Background: a bought steering column hangs behind a cross bar under a buggy's dash. Two equal supports, one on each side of the column, hold it to the bar.

Dimensions are from the bar's axis, rearward and upward.
- The bar is 45 mm in diameter and already fixed at both ends when the supports go on, from below.
- The column's flat side faces are 104 mm apart. Each has two M8 threads, at (190, −84) and (265, −42).
- The steering wheel's centre is at (413, 40). A driver bracing himself puts 1,000 N down on it, shared by the two supports.
- The column must not be felt to move.
- Six supports a year.

The load lies in the plane of the column's side faces, so a flat plate on edge is the stiff shape. I cut it by laser from 6 mm S355, with two 9 mm holes for the M8 screws.

The bar can't be threaded through a closed hole once it is fixed. The plate therefore ends at the bar's axis with a half-round notch of 45.1 mm, which is pushed up against the lower half of the bar and welded. A horn about 13 mm wide remains on each side of the notch.

Just behind the bar the plate is about 59 mm deep. There, 500 N at 391 mm gives 195 N m, or 57 MPa on 3,460 mm³. Toward the first screw the plate gets deeper, which keeps the column stiff. It is powder coated with the frame.

CAD program (build123d, mm):

```python
"""Column bracket. Two reach back from the bar under the dash, and the steering column is bolted between them.

x runs rearward from the buggy's front axle and y up from the ground, so the bar's axis is at (456.7, 1090).
"""

from build123d import *

LEFT = (1, 0, 0)
BACK = (0, 1, 0)
UP = (0, 0, 1)
UNDER_TOP = (Align.CENTER, Align.CENTER, Align.MAX)
LEAD_IN = 0.5
CLEAR = {3: 3.4, 4: 4.5, 5: 5.5, 6: 6.6, 8: 9, 10: 11, 12: 13}
COPE_PLAY = 0.1
SEAT_X = 270
CAGE_D = 45
A_FOOT_Y = 680
A_KNEE_Z = 800
A_NOSE = (345, 1235)
BULKHEAD_T = 6
WAIST_Z = 1100
STEERING_WHEEL_AT = (SEAT_X, 870, 1130)
COLUMN_JOINT = (SEAT_X, 590, 975)
COLUMN_BOLTS = (65, 150)


def face(origin, normal=UP, x=None):
    """A working plane; its x is the product's x, or y where the normal lies along x."""
    return Plane(origin, x_dir=x or (BACK if abs(tuple(normal)[0]) > 0.99 else LEFT), z_dir=normal)


def level(z, way=1):
    return face((0, 0, z), (0, 0, way))


def outline(points, r=0):
    """A closed outline through corners (x, y) or (x, y, radius)."""
    with BuildSketch() as sketch:
        Polygon(*[p[:2] for p in points], align=None)
        for x, y, radius in [(*p, r)[:3] for p in points]:
            if radius:
                fillet(sketch.vertices().sort_by_distance((x, y, 0))[0], radius)
    return sketch.sketch


def holes(plane, points, d, depth, lead_in=False):
    with Locations(*[plane.location * Pos(*p) for p in points]):
        Cylinder(d / 2, depth, align=UNDER_TOP, mode=Mode.SUBTRACT)
        if lead_in:
            Cone(d / 2, d / 2 + LEAD_IN, LEAD_IN, align=UNDER_TOP, mode=Mode.SUBTRACT)


def a_pillar_y(z):
    return A_FOOT_Y + (A_NOSE[0] - A_FOOT_Y) * (z - A_KNEE_Z) / (A_NOSE[1] - A_KNEE_Z)


COLUMN = face(COLUMN_JOINT, Vector(STEERING_WHEEL_AT) - COLUMN_JOINT)
COLUMN_HOLES = [tuple(COLUMN.offset(z).origin)[1:] for z in COLUMN_BOLTS]
DASH_BAR = a_pillar_y(WAIST_Z - 10), WAIST_Z - 10


def plate(points, t, r=10, windows=(), drilled=()):
    """A flat piece with windows (outline, radius) and holes (points, d)."""
    with BuildPart() as sheet:
        with BuildSketch():
            add(outline(points, r))
            for window in windows:
                add(outline(*window), mode=Mode.SUBTRACT)
        extrude(amount=t)
        for at, d in drilled:
            holes(level(t), at, d, t)
    return sheet.part


(y, z), (low, high) = DASH_BAR, COLUMN_HOLES

result = plate([(y - 36, z, 0), (y - 30, z - 44), (low[0] + 6, low[1] - 24), (high[0] + 26, high[1] - 10), (high[0] + 14, high[1] + 24), (y + 36, z, 0)], BULKHEAD_T,
             drilled=[([DASH_BAR], CAGE_D + COPE_PLAY), (COLUMN_HOLES, CLEAR[8])])
```
